Chips from a router cutter fly back through a gap in the fence and must be caught and led to a vacuum hose. Datum: the plane of the fence upright's back and the top of its 3 mm foot, on which this part stands; x 0 at the cutter.

- Opening in the upright: 36 mm wide, over its whole height, which ends at z 22 mm. It goes on through the foot as a half-round of 18 mm radius about x 0 in the datum plane, and the cutter comes up through it.
- Cutter: 25 mm across, reaching 22 mm above the datum, its axis up to 1 mm behind the plane.
- Two M6 screws at x ±31, z 12.5 mm also hold the fence faces; their clamping must not slacken with time. Washers are 18 mm.
- Hose: 25 mm bore, pushed on from the rear.
- Clamp levers 45 mm long turn about x ±107 mm, 12 mm behind the plane.
- Height below 58 mm.
- Dry workshop; 1,500 a year; one small mould is affordable.

A hollow shape with a hose spigot suits moulding, and at this volume one small tool pays. The material is ABS. It is drawn along the hose's axis, with 1° of draft on skirts and spigot, so the tool needs no side slides.

The front is a plate 88 × 43 mm, 2.5 mm thick, which stays 18 mm clear of the levers' swing. In it a half-round niche of 18 mm radius with a domed top matches the 36 mm opening and clears the cutter by about 4 mm at its closest. The spigot leads out of the niche, 54 mm from front to tip. It is 25 mm across at the tip and grows towards the hood, so the hose tightens as it goes on; its bore is 20.5 mm at the tip.

Plastic under a screw head creeps. The two holes are therefore 10.2 mm, to take steel sleeves as long as the wall is thick, which carry the clamping force. Skirts stiffen the plate and stay open at the rear for a screwdriver.

The model, in OpenSCAD:

```openscad
// Dust hood.

$fn = 96;

FACE_Z = 0.5;
TRACK_Z = 15;
ANGLE_T = 3;
CUTOUT_R = 18;
FACE_SCREW_Z = FACE_Z + TRACK_Z;
INNER_X = 31;
HOOD_DEPTH = 13;
HOOD_H = 43;
HOOD_W = 88;
HOOD_WALL = 2.5;
DRAFT = 1;
SLEEVE_HOLE = 10.2;
SHIELD_W = 36;
SHIELD_L = 36;
NICHE_Z = 20;
NICHE_WALL = 2;
PORT_D = 25;
PORT_BORE = 20.5;
PORT_L = 54; // tip of the spigot for a 25 mm hose
EPS = 0.01;

function grow(y) = y * tan(DRAFT);

// The hood's round hollow with its dome; half a turn stays behind y = 0.
module niche(radius, angle = 180, below = 1) {
    rotate_extrude(angle = angle)
        polygon(concat(
            [[0, -below], [radius, -below]],
            [for (a = [0 : 360 / $fn : 90])
                [radius * cos(a), NICHE_Z + radius * sin(a)]]
        ));
}

// A drafted cone on the hose's axis, from the hood's front to the spigot's tip.
module port(tip_d, extra = 0) {
    translate([0, 0, NICHE_Z])
        rotate([-90, 0, 0])
            cylinder(
                h = PORT_L + extra,
                r1 = tip_d / 2 + grow(PORT_L),
                r2 = tip_d / 2 - grow(extra)
            );
}

// A drafted block behind y = 0, as deep below z = 0 as it is high.
module block(width, depth) {
    rotate([-90, 0, 0])
        linear_extrude(
            height = depth,
            scale = [1 - 2 * grow(depth) / width, 1 - grow(depth) / HOOD_H],
            slices = 1
        )
            square([width, 2 * HOOD_H], center = true);
}

// The skirt's inside behind the front wall, widening with the draft.
module hollow(width, depth) {
    corner_r = HOOD_WALL / 4;
    inset = HOOD_WALL + corner_r;
    hull()
        for (x = [-1, 1], z = [-1, 1])
            translate([x * (width / 2 - inset), HOOD_WALL, z * (HOOD_H - inset)])
                rotate([-90, 0, 0])
                    cylinder(
                        h = depth - HOOD_WALL + EPS,
                        r1 = corner_r + grow(HOOD_WALL),
                        r2 = corner_r + grow(depth + EPS)
                    );
}

// drafted underside: everything below the tilted plane goes
module underside() {
    rotate([DRAFT, 0, 0])
        translate([-100, -100, -100])
            cube([200, 200, 100]);
}

module sleeve_holes() {
    for (x = [-INNER_X, INNER_X])
        translate([x, -1, FACE_SCREW_Z - ANGLE_T])
            rotate([-90, 0, 0])
                cylinder(h = HOOD_DEPTH, d = SLEEVE_HOLE);
}

difference() {
    union() {
        for (size = [[HOOD_W, HOOD_DEPTH], [SHIELD_W, SHIELD_L]])
            difference() {
                block(size[0], size[1]);
                hollow(size[0], size[1]);
            }
        niche(CUTOUT_R + NICHE_WALL);
        port(PORT_D);
    }
    niche(CUTOUT_R, angle = 360);
    port(PORT_BORE, extra = EPS);
    underside();
    sleeve_holes();
}
```
